This is the belly plate of a pool robot, screwed under its tub. It forms the mouth of the suction slot and holds in place what hangs there.

Measure x from mid-wheelbase and y from the middle plane. The tub's flat underside is 13 mm above the pool floor and ends at x -132, where the tail curves up; stay at least 6 mm above the floor, screw heads included.

- Screw bosses (3.5 mm) in the tub: x -118 and -26, y ±45 and ±122.
- Intake passage above: 31 × 159 mm at the tub's underside, 22 × 150 mm higher up, centred at x -74.
- Three rollers, 20 across and 9 wide, at x -125, y 0 and ±85. Their 4 × 20 mm pins lie in slots open downward, 0.1 mm inside the tub's underside.
- Rubber skirts with a foot 6.6 wide and 1.5 thick, and a blade up to 1.6 thick: one 254 long at x -104, two 48 long at x -40, y ±103.

The robot may be set down on its belly full of water, at 160 N. 40,000 a year, in chlorinated water.

One flat plate can do all three jobs: shape the slot, hold the skirts and keep the roller pins in. It is moulded in ABS, 3 mm thick, which leaves 10 mm to the pool floor, or 7 mm under the screw heads. It lies against the tub, all but its rear 3 mm under the tail's curve, so load on it passes straight through, and load on the rollers goes by their pins into the tub.

The slot is 23 × 151 mm at the top and flares at 45° to 29 × 157 mm below, so dirt meets no square edge. Each skirt's foot, 1.5 mm thick, lies in a groove 1.7 mm deep. In a groove of 1.2 mm it would stand 0.3 mm proud and be squeezed against the tub near the screws. But the strip between the long slit and the suction slot, about 15 mm wide and 155 mm long, has no screw: 2 to 3 N spread along it bow it by 0.3 mm, and the rubber would push with over 100 N. The plate would bulge off the tub there and not clamp the skirt. At 1.5 mm, a foot slightly too thick would still push it away. The depth of 1.7 mm leaves 0.2 mm for the tolerances of foot and groove, and 1.3 mm of plate under the foot: the plate lies flat, and the foot, 6.6 mm wide over a 2 mm slit, is held by its shape and needs no glue. The blade passes through a 2 mm slit.

The roller windows, drawn 22 × 10.6 mm, run 1 mm past the plate's rear edge, so they are notches 21 mm deep, open to the rear. The 20 mm pins are longer than a window is wide, so the plate holds up both their ends. Eight 3.9 mm holes take the screws. The outer edges lean 15°, and no slides are needed.

The model, in FreeCAD:

```python
"""Bottom cover."""

import math
import FreeCAD as App
import Part
from FreeCAD import Vector

SIDES = (-1, 1)
WALL = 3
CLEAR = {2.9: 3.3, 3.5: 3.9, 4.2: 4.6}
FLOOR_Z = 13
INTAKE_X = -74
INTAKE_L = 22
INTAKE_W = 150
ROLLER_X = -125
ROLLER_D = 20
ROLLER_W = 9
ROLLER_YS = (-85, 0, 85)
BELLY_X, BELLY_Y = (-135, -18), 140
BELLY_SCREWS = [(x, s * y) for x in (-118, -26) for y in (45, 122) for s in SIDES]
SKIRT_X, SKIRT_L, FRONT_SKIRT_X, FRONT_SKIRT_L = -104, 254, -40, 48
FRONT_SKIRT_Y = (SKIRT_L - FRONT_SKIRT_L) / 2


def tan(degrees):
    return math.tan(math.radians(degrees))


def rounded_rectangle(length, width, radius, at, z):
    x, y = length / 2 - radius, width / 2 - radius
    corners = [
        Part.makeCircle(radius, Vector(at[0] + i * x, at[1] + j * y, z), Vector(0, 0, 1), a, a + 90)
        for i, j, a in ((1, 1, 0), (-1, 1, 90), (-1, -1, 180), (1, -1, 270))
    ]
    edges = []
    for arc, following in zip(corners, corners[1:] + corners[:1]):
        start = arc.valueAt(arc.LastParameter)
        end = following.valueAt(following.FirstParameter)
        edges += [arc, Part.makeLine(start, end)]
    return Part.Wire(edges)


def pad(length, width, radius, root, tip, at, draft):
    """A rounded rectangle of that size at its root, which narrows toward its tip (or widens, with a negative draft)."""
    less = abs(tip - root) * tan(draft)
    return Part.makeLoft([
        rounded_rectangle(length, width, radius, at, root),
        rounded_rectangle(length - 2 * less, width - 2 * less, radius - less, at, tip),
    ], True, True)


def mouth(length, width, z0, z1, draft):
    return pad(length, width, length / 4, z0, z1, (INTAKE_X, 0), draft)


def skirt_places():
    """Each skirt's middle and length. The rear one sweeps the whole width; the two in front leave the way to the slot open."""
    return [((SKIRT_X, 0), SKIRT_L)] + [((FRONT_SKIRT_X, s * FRONT_SKIRT_Y), FRONT_SKIRT_L) for s in SIDES]


def pocket(at, length, width, depth):
    """A box around that middle, from the top of the plate down."""
    return Part.makeBox(length, width, depth, Vector(at[0] - length / 2, at[1] - width / 2, FLOOR_Z - depth))


plate = pad(BELLY_X[1] - BELLY_X[0], 2 * BELLY_Y, 8, FLOOR_Z, FLOOR_Z - WALL, (sum(BELLY_X) / 2, 0), 15)
plate = plate.cut(mouth(INTAKE_L + 7, INTAKE_W + 7, FLOOR_Z - WALL, FLOOR_Z, 45))

for at, length in skirt_places():
    plate = plate.cut(pocket(at, 7.6, length + 1, 1.7))  # 0.2 deeper than a skirt's foot is thick, so that the rubber doesn't push the plate off the tub
    plate = plate.cut(pocket(at, 2, length + 1, WALL))
for y in ROLLER_YS:
    plate = plate.cut(pocket((ROLLER_X, y), ROLLER_D + 2, ROLLER_W + 1.6, WALL))
for x, y in BELLY_SCREWS:
    plate = plate.cut(Part.makeCylinder(CLEAR[3.5] / 2, WALL, Vector(x, y, FLOOR_Z - WALL)))

result = plate.removeSplitter()
Part.show(result)
```
